A stiffening rib on a machine deck is a rectangular steel tube, 140 x 70 mm outside with 6 mm walls and 12 mm outer corner radii. Its rear end is sawn square and open. The tube lies flat on the deck, which runs on behind that end by 38 mm or more. Flush with that end, a second tube, 70 mm square, is welded to its side wall and carries a 42 kg blower 430 mm away, which tries to fold the open section out of square with about 180 N m. The end must be closed permanently, so that the tube keeps its shape and no dust or damp gets inside. It can be reached from outside only. One per machine, 12 a year.

An open tube end can distort into a lozenge; a plate welded across it cannot. So the closure is a structural end wall and not a plastic plug.

I cut it from 6 mm S235 plate, the same thickness as the tube's walls, so both sides of the seam take heat alike. It measures 136 x 66 mm, 2 mm inside the tube's outline all round. That step leaves a ledge for a fillet weld from outside. With the tube on the deck, the lower ledge would lie in a slot 2 mm high and 6 mm deep, where no torch reaches. So the plate is welded on all round before the tube goes onto the deck, and the lower bead is ground flush with the tube's underside. The plate still covers the 128 x 58 mm opening by 4 mm on every side, so it rests on the wall and cannot drop in.

The corners have a 10 mm radius, which keeps the ledge at 2 mm round the tube's 12 mm corners. Laser cutting gives the finished shape in one step; there are no holes, since the end has to stay tight.

CAD program (CadQuery, mm):

```python
"""Rib cap."""

import cadquery as cq

RIB_W = 140
RIB_H = 70
RIB_WALL = 6
RIB_R = 12

result = (
    cq.Workplane("XY")
    .box(RIB_W - 4, RIB_H - 4, RIB_WALL, centered=(True, True, False))
    .edges("|Z")
    .fillet(RIB_R - 2)
)
```
